Three of these close the drawers of each sideboard, 900 a year, and pass the hand's pull, up to 44 N at one of two M4 knobs, into the drawer's sides. From the drawer's centre line, the case's end panel stands 286.5 mm to the right and an 18 mm divider begins 286.5 to the left; the piece closes against the divider's front edge, 19 mm behind the case front, and the drawers repeat every 138.5 mm in height. The 15 mm sides have their inner faces at ±267.5 and end in 8 degree dovetail tails, 8 mm long, 10 wide at the tip and flush with the inner face; they reach from 6 to 120 mm above this piece's lower edge, and a 4 mm drawer bottom lies 13 mm above it.

This is the face that shows, so it is solid teak, planed, routed at the back and lacquered. At 579.5 × 137 mm it keeps gaps of 1.5 mm to the end panel and to the next front, and laps 8 mm of the divider. It is 18 mm thick and stands 1 mm behind the case front.

A pull on the knobs tries to tear the front off the sides, and the dovetail sockets hold it even if the glue lets go. They are 8.5 mm deep, which leaves 9.5 mm of teak in front. They are open at the lower edge, where the sides slide in, and stop 12 mm below the upper edge, so that edge stays whole.

The groove for the bottom, 4.5 mm wide and 5 deep, runs only from socket to socket and is hidden at the ends. The knob holes are 360 mm apart, for two hands.

The model, in CadQuery:

```python
"""Drawer front. Its inner face lies on z = 0 and its show face above; the dovetail sockets are open at the lower edge.
x = 0 is the middle of the front, 4.75 mm to the left of the drawer's centre line, and y = 0 its lower edge."""

import math
import cadquery as cq

WIDTH = 1200
HEIGHT = 760
UNDERSIDE = 313
BOARD = 15  # top, bottom and shelf, teak-veneered plywood
UPRIGHT = 18  # ends and divider, the same
FIT, PLY_FIT = 0.2, 0.5  # of a planed board in its groove, and of plywood as it is sold
PLY = 4  # drawer bottoms and false back
FLOOR, CEILING = UNDERSIDE + BOARD, HEIGHT - BOARD
INSIDE = WIDTH / 2 - UPRIGHT
BAY = INSIDE - UPRIGHT / 2
BAY_X = (INSIDE + UPRIGHT / 2) / 2
GAP = 1.5
FRONT_T = 18
FRONT_X = 1
FRONT_L, FRONT_H = INSIDE - GAP - FRONT_X, (CEILING - FLOOR - 4 * GAP) / 3
FRONT_MID = FRONT_X + FRONT_L / 2
KNOB_CENTRES, KNOB_Z = 360, 75
M4_CLEAR = 4.5
SIDE_T = 15
SIDE_H = 114
SIDE_Z = 6
SIDE_GAP = 4
TAIL_T, TAIL_L, TAIL_ROOM, TAIL_ANGLE = 10, 8, 0.5, 8  # the sliding dovetail on each side, by its tip
GROOVE, GROOVE_Z = 5, 7  # for the bottom, above the side's lower edge
DRAWER_W = BAY - 2 * (SIDE_GAP + SIDE_T)  # inside

BOX_X = BAY_X - FRONT_MID  # the drawer's box is centred in the bay, the front is not
BOTTOM_LEVEL = GROOVE_Z + (PLY + PLY_FIT) / 2  # the groove's middle, above the lower edge of a side
TAIL_SLOPE = math.tan(math.radians(TAIL_ANGLE))
SOCKET_DEEP, SOCKET_W = TAIL_L + TAIL_ROOM, TAIL_T + FIT + 2 * TAIL_ROOM * TAIL_SLOPE  # at its floor
SOCKET_L = SIDE_Z + SIDE_H + SOCKET_W  # between the centres of its round ends
TAIL_X = [BOX_X + s * (DRAWER_W + TAIL_T) / 2 for s in (-1, 1)]
SOCKETS = [(x, SIDE_Z + SIDE_H - SOCKET_L / 2) for x in TAIL_X]
FRONT_GROOVE = (BOX_X, SIDE_Z + BOTTOM_LEVEL)
KNOB_HOLES = [(s * KNOB_CENTRES / 2, KNOB_Z) for s in (-1, 1)]

sockets = (
    cq.Workplane("XY", origin=(0, 0, SOCKET_DEEP))
    .pushPoints(SOCKETS)
    .slot2D(SOCKET_L + SOCKET_W, SOCKET_W, 90)
    .extrude(-SOCKET_DEEP, taper=TAIL_ANGLE)
)
groove = (
    cq.Workplane("XY")
    .center(*FRONT_GROOVE)
    .slot2D(DRAWER_W + TAIL_T + PLY + PLY_FIT, PLY + PLY_FIT)
    .extrude(GROOVE)
)
knob_holes = cq.Workplane("XY").pushPoints(KNOB_HOLES).circle(M4_CLEAR / 2).extrude(FRONT_T)

front = (
    cq.Workplane("XY")
    .box(FRONT_L, FRONT_H, FRONT_T, centered=(True, False, False))
    .cut(sockets)
    .cut(groove)
    .cut(knob_holes)
)

result = front
```
